The leg of a seated robot is a bent steel tube inside plastic covers. This piece closes the knee and must go on from the front after the tube is in place.

Datum: the thigh's axis, measured from the hip.

- Tube: 25.4 mm in diameter. It runs along the axis and turns down at 318 mm. From there it leans forward of square to the axis, by 24° on the right leg and 17° on the left, and up to 8° sideways.
- Thigh cover: ends on a plane that crosses the axis at 292 mm and slants 45°, its upper edge further forward. It is about 116 mm wide and 122 mm high there.
- Fixing: a saddle under the tube takes two 3.5 mm thread-forming screws at 262 mm, 30° either side of straight down.
- Shin cover: begins 65 mm below the knee on the right leg and 74 mm on the left.
- The leg does not move at the knee. Indoors, light knocks.
- Four a year; one design for both legs.

Going on past a bent tube decides the shape. The underside has a slot 43.4 mm wide that runs out through the rear edge, so the cover slides back over the downward tube. It leaves 9 mm each side of a straight tube, which takes up the sideways lean.

The body continues the thigh's oval section and closes in a dome at 378 mm. Its rear edge follows the thigh cover's 45° cut, 0.3 mm away along the axis.

A closed dome with a slotted floor would be awkward to form or mould for four pieces a year. It is sintered in PA12, standing on end, with a 2.5 mm nominal wall, then filled and painted.

Two 4 mm holes for the saddle's screws lie underneath, one on each side of the slot, where a standing visitor does not see them. They run square to the skin.

CAD program (CadQuery, mm):

```python
"""Knee cover."""

import math
import cadquery as cq

THIGH = 318
LEG_D = 25.4
KNEE_SCREW = 262
PRINTED = 2.5
KNEE_CUT = (292, 45)  # where the knee cover begins, and its slant
KNEE = [(215, -62, 62, -67, 67, 2.1, 0), (280, -58, 58, -61, 61, 2.1, 0), (338, -52, 52, -52, 52, 2.1, 0)]
KNEE_END = 378


def sin(degrees):
    return math.sin(math.radians(degrees))


def cos(degrees):
    return math.cos(math.radians(degrees))


def facing(point, out):
    return cq.Workplane(cq.Plane(origin=point, normal=out))


def arch(power, count=12):
    """Half a superellipse from (1, 0) over (0, 1) to (-1, 0) at even steps; 2 is an ellipse, 3 is full."""
    fine = [(math.copysign(abs(cos(t)) ** (2 / power), cos(t)), abs(sin(t)) ** (2 / power)) for t in (k * 0.45 for k in range(401))]
    run = [0]
    for a, b in zip(fine, fine[1:]):
        run.append(run[-1] + math.dist(a, b))
    points = [(1, 0)]
    for k in range(1, count):
        s = run[-1] * k / count
        i = sum(r <= s for r in run) - 1
        t = (s - run[i]) / (run[i + 1] - run[i])
        points.append(tuple(a + (b - a) * t for a, b in zip(fine[i], fine[i + 1])))
    return [*points, (-1, 0)]


def even(rows, count):
    """Rows at even steps, on curves that pass through the given ones and never overshoot them."""
    steps = [math.hypot(b[0] - a[0], max(abs(v - u) for u, v in zip(a[1:5], b[1:5]))) for a, b in zip(rows, rows[1:])]
    rates = [[(v - u) / h for u, v in zip(a, b)] for a, b, h in zip(rows, rows[1:], steps)]
    slopes = [rates[0], *([2 * p * q / (p + q) if p * q > 0 else 0 for p, q in zip(a, b)] for a, b in zip(rates, rates[1:])), rates[-1]]
    out = []
    for i in range(count):
        s, k = i * sum(steps) / (count - 1), 0
        while k < len(steps) - 1 and s > steps[k]:
            s, k = s - steps[k], k + 1
        t, h = s / steps[k], steps[k]
        out.append([(1 + 2 * t) * (1 - t) ** 2 * a + t * (1 - t) ** 2 * h * p + t * t * (3 - 2 * t) * b + t * t * (t - 1) * h * q
                    for a, b, p, q in zip(rows[k], rows[k + 1], slopes[k], slopes[k + 1])])
    return out


def domed(row, tip):
    """Rows that close a body from this row to the station tip."""
    x, y0, y1, z0, z1, n, mid = row
    y = (y0 + y1) / 2
    return [(x + (tip - x) * math.sqrt(1 - f * f), y + (y0 - y) * f, y + (y1 - y) * f, mid + (z0 - mid) * f, mid + (z1 - mid) * f, n, mid)
            for f in (0.99, 0.96, 0.9, 0.8, 0.7, 0.55, 0.4, 0.25, 0.1)]


def inset(rows, wall):
    """The rows of the room inside a wall: each moves along the normal of the body's outline."""
    out = []
    for k, row in enumerate(rows):
        a, b = rows[max(k - 1, 0)], rows[min(k + 1, len(rows) - 1)]
        slant = math.atan2(b[2] - b[1] + b[4] - b[3] - (a[2] - a[1] + a[4] - a[3]), 4 * (b[0] - a[0]))
        out.append((row[0] + wall * math.sin(slant), *(row[i] + wall * math.cos(slant) * (1 if i % 2 else -1) for i in range(1, 5)), *row[5:]))
    return out


def ring_through(points):
    """A smooth closed wire through evenly spread points."""
    slope = lambda k: ((points[k + 1] - points[k - 1]) * 8 - points[k + 2] + points[k - 2]) * (1 / 12)
    edge = cq.Edge.makeSpline(points, tangents=[slope(0), slope(-1)], periodic=True, parameters=list(range(len(points) + 1)), scale=False)
    return cq.Wire.assembleEdges([edge])


def body(rows, wall=0.0, count=12):
    """A smooth solid along x through rows (x, y0, y1, z0, z1, fullness, widest line); with a wall, the room inside it."""
    sections = []
    for x, y0, y1, z0, z1, power, mid in inset(even(rows, count), wall):
        half = arch(power, 10)
        ring = [(u, (z1 - mid) * v) for u, v in half[:-1]] + [(-u, (z0 - mid) * v) for u, v in half[:-1]]
        points = [cq.Vector(x, (y0 + y1 + u * (y1 - y0)) / 2, mid + v) for u, v in ring[15:] + ring[:15]]
        sections.append(ring_through(points))
    return cq.Solid.makeLoft(sections)


def surface(solid, inside, out):
    """Where a ray from inside leaves the solid's skin, and the normal there."""
    inside, out = cq.Vector(*inside), cq.Vector(*out)
    ray = cq.Edge.makeLine(inside, inside + out * 200)
    point = max((v.Center() for v in ray.intersect(solid).Vertices()), key=lambda p: p.dot(out))
    skin = next(f for f in solid.Faces() if f.geomType() != "PLANE")
    normal = skin.normalAt(point)
    return point, normal if normal.dot(out) > 0 else normal * -1


def beyond(point, out):
    """All that lies past a plane."""
    return facing(point, out).rect(900, 900).extrude(500)


def screw_hole(point, normal, d, depth):
    """A hole square to a curved skin, from just outside it."""
    return facing(point + normal, normal).circle(d / 2).extrude(-(depth + 1))


def knee_form(wall=0.0):
    return body(KNEE + domed(KNEE[-1], KNEE_END), wall, count=16)


def knee_seats(form):
    """Two screws under the knee"""
    return [surface(form, (KNEE_SCREW, 0, 0), (0, s * sin(30), -cos(30))) for s in (-1, 1)]


at, slant = KNEE_CUT
form = knee_form()
cover = (
    cq.Workplane(obj=form)
    .cut(beyond((at + 0.3, 0, 0), (-cos(slant), 0, sin(slant))))
    .cut(cq.Workplane(obj=knee_form(PRINTED)))
)
for point, normal in knee_seats(form):
    cover = cover.cut(screw_hole(point, normal, 4, 5))

# slot for the leg's tube
slot = cq.Workplane("XY", origin=(THIGH - 42, 0, -20)).slot2D(176, LEG_D + 18).extrude(-60)
cover = cover.cut(slot)

result = cover
```
